- Seals a screwed lid on the underside of a spraying drone. 6,000 needed a year.
- The lid's flange is 125.0 x 47.1 mm with R3 corners. A rim of 118.0 x 40.1 mm stands up from it, centred.
- The body's opening round this rim is 118.6 x 40.7 mm. Its land is only 1.9 mm wide at one short end.
- Hard stops leave 2.0 mm between flange and land.
- Two M3 screws on the centre line do the closing.
- It meets water from a hose, pesticide and dust, at 0 to 45 °C.
- It should stay with the lid when the lid comes off.

With a fixed 2.0 mm gap and only two screws, a solid rubber ring would bow the lid between them. Closed-cell foam gives way easily and soaks up no liquid. I take it 3 mm thick, so the stops squeeze it by a third, which also covers some unevenness of two moulded faces.

The outline follows the flange, 125.0 x 47.1 mm with R3 corners. The window is 118.4 x 40.5 mm, 0.2 mm clear of the lid's rim on each side, so the rim places the gasket as it is stuck on. This leaves a band 3.3 mm wide, which covers the whole of the narrow land at the short end.

A flat ring with one window is a single stroke of a steel-rule die from self-adhesive sheet. The adhesive keeps it on the lid during repairs.

The part in build123d (millimetres):

```python
"""Channel gasket. x counts from the drone's centre along an arm, so the gasket isn't centred on the origin; z = 0 is its face on the lid's flange."""

import math
from build123d import *

CUT = Mode.SUBTRACT
SILL = (178.4, 181)
SOCKET_AF = 34.2
SOCKET_HALF = SOCKET_AF / math.sqrt(3)
CHANNEL_HALF, CHANNEL_FROM = SOCKET_HALF + 0.6, 60.1  # the mould leaves a channel under each arm, which a lid shuts
LID_LAND, LID_CORNER, LID_GASKET_HUG = 3.2, 3, 0.1  # the lid's flange and its gasket overlap the floor all round
LID_GASKET_T = 3


def outline(points, plane=Plane.XY, grow=0.0, corner=0.0):
    area = sum(a[0] * b[1] - a[1] * b[0] for a, b in zip(points, [*points[1:], points[0]]))
    with BuildSketch(plane) as sketch:
        Polygon(*(points if area > 0 else points[::-1]), align=None)
        if grow:
            offset(amount=grow, kind=Kind.INTERSECTION)
        if corner:
            fillet(sketch.vertices(), corner)
    return sketch.sketch


def rect(x0, x1, y0, y1):
    return [(x0, y0), (x1, y0), (x1, y1), (x0, y1)]


CHANNEL_PLAN = rect(CHANNEL_FROM, SILL[0] + 0.3, -CHANNEL_HALF, CHANNEL_HALF)

with BuildPart() as gasket:
    extrude(outline(CHANNEL_PLAN, grow=LID_LAND, corner=LID_CORNER), amount=LID_GASKET_T)
    extrude(outline(CHANNEL_PLAN, grow=-LID_GASKET_HUG, corner=1), amount=LID_GASKET_T, mode=CUT)

result = gasket.part
```
